Design the seat on which a granite beam is bolted to a measuring machine's drive leg. Datum: leg centre (x, y), with the seat at z = 0.

The leg's walls leave an opening of x = ±97, y = −111 to 165. Two 8 mm ribs support the seat from below, at y = 23 to 31 and 109 to 117.

The beam brings four M10 bolts, at (−67, 0), (−67, 77), (48, 41) and (48, 96), and bushes for two 8 mm dowels at (−82, 45) and (54, 69). A cover bracket needs M5 at (84, 41) and (84, 101).

A motor of 76 mm diameter is lowered through at (36, −27); its 16 mm thick plug socket reaches 46 mm from the axis. A cable bundle passes near (−52, 140) and a 4 mm air tube at (−57, −35).

Loads: 1 kN down and 0.3 kN m about the vertical. The seat must end up flat and parallel to the leg's feet. We build 120 a year.

A seat that is welded in will warp, so it can't be finished beforehand. I cut the plate from 15 mm S235 by laser, weld it to walls and ribs, and then face it to 14 mm. The dowel holes and threads are made in that same setting, so they are true to the seat.

The plate fills the whole opening and is welded to the walls all round. The twisting load then goes straight into the box. At 14 mm an M10 thread has nine turns, and the bolts need no nuts inside a closed leg.

The motor's socket decides the large hole. Its corner reaches √(46² + 8²) = 46.7 mm from the axis, so the hole is 94 mm in diameter, and motor and socket drop through together. The cables get a 60 × 25 mm window with 6 mm corners, and the air tube an 8 mm hole. The dowel holes are reamed 0.02 mm under size, so the pins stay in the leg when the beam is lifted off.

The model, in OpenSCAD:

```openscad
// Leg top plate. x and y run from the leg centre; the underside lies at z = 0 and the finished seat at z = 14.

$fn = 96;
eps = 0.01;

OPENING = 925;
PRESS = 0.02;  // interference of the dowels
GUIDE_X = 1402;
COVER_T = 2;
FOOT_BEHIND = 115;  // the leg centre's y in the coordinates of the beam's holes below; GUIDE_X is its x
LEG_HALF = 100;
LEG_T = 3;
LEG_FRONT = [-114, -290];  // at the top and at the knee
LEG_REAR = [168, 294];
KNEE_Z = 204;
TOP_T = 14;
BEAM_RIGHT = 1380;
LEG_BOLTS = [[1335, 115], [1335, 192]];
TONGUE_BOLTS = [[1450, 156], [1450, 211]];
LEG_DOWELS = [[1320, 160], [1456, 184]];
CAP_RIGHT = 1506;
CAP_FOOT_HOLE = 18;
CAP_FOOT_Y = [156, 216];
X_BELT_Y = 192;
LEG_WAY = [1350, 256];
LEG_TUBE_WAY = [1345, 80];
BELT_PITCH = 3;
WHEEL_TEETH = 112;
PINION_TEETH = 16;
MOTOR_BELT_TEETH = 140;
SHAFT_OFF = 58;
MOTOR_D = 76;

// Between wheel and pinion, for the stock length of the motor belt.
function motor_distance(c = 100, rounds = 20) =
    rounds == 0 ? c :
    let (step = (WHEEL_TEETH - PINION_TEETH) * BELT_PITCH / (2 * PI),
         lean = asin(step / c),
         straight = (MOTOR_BELT_TEETH - (WHEEL_TEETH + PINION_TEETH) / 2) * BELT_PITCH / 2)
    motor_distance((straight - step * lean * PI / 180) / cos(lean), rounds - 1);

MOTOR_OFF = motor_distance();
CAP_FOOT_X = CAP_RIGHT - COVER_T - CAP_FOOT_HOLE;

// The inner face of the leg's front or rear wall, at the top.
function leg_inside(edge) =
    let (lean = atan2(edge[1] - edge[0], OPENING - KNEE_Z))
    edge[0] - sign(lean) * LEG_T / cos(lean);

function here(p) = [p[0] - GUIDE_X, p[1] - FOOT_BEHIND];

// A box between two values on each axis.
module block(xs, ys, zs) {
    translate([xs[0], ys[0], zs[0]])
        cube([xs[1] - xs[0], ys[1] - ys[0], zs[1] - zs[0]]);
}

// Holes through the plate.
module drill(d, at) {
    for (p = at)
        translate([here(p)[0], here(p)[1], -eps])
            cylinder(d = d, h = TOP_T + 2 * eps);
}

// A rectangular opening with rounded corners.
module window(xs, ys, radius) {
    translate([0, 0, -eps])
        linear_extrude(TOP_T + 2 * eps)
            offset(r = radius)
                translate([xs[0] + radius, ys[0] + radius])
                    square([xs[1] - xs[0] - 2 * radius, ys[1] - ys[0] - 2 * radius]);
}

module leg_top_plate() {
    way = here(LEG_WAY);
    difference() {
        block([LEG_T - LEG_HALF, LEG_HALF - LEG_T],
              [leg_inside(LEG_FRONT), leg_inside(LEG_REAR)],
              [0, TOP_T]);
        window([way[0] - 30, way[0] + 30], [way[1] - 14, way[1] + 11], 6);
        drill(MOTOR_D + 18, [[BEAM_RIGHT + SHAFT_OFF, X_BELT_Y - round(MOTOR_OFF)]], $fn = 192);
        drill(8, [LEG_TUBE_WAY]);
        drill(8 - PRESS, LEG_DOWELS);
        drill(10, concat(LEG_BOLTS, TONGUE_BOLTS));  // tapped M10
        drill(5, [for (y = CAP_FOOT_Y) [CAP_FOOT_X, y]]);  // tapped M5
    }
}

leg_top_plate();
```
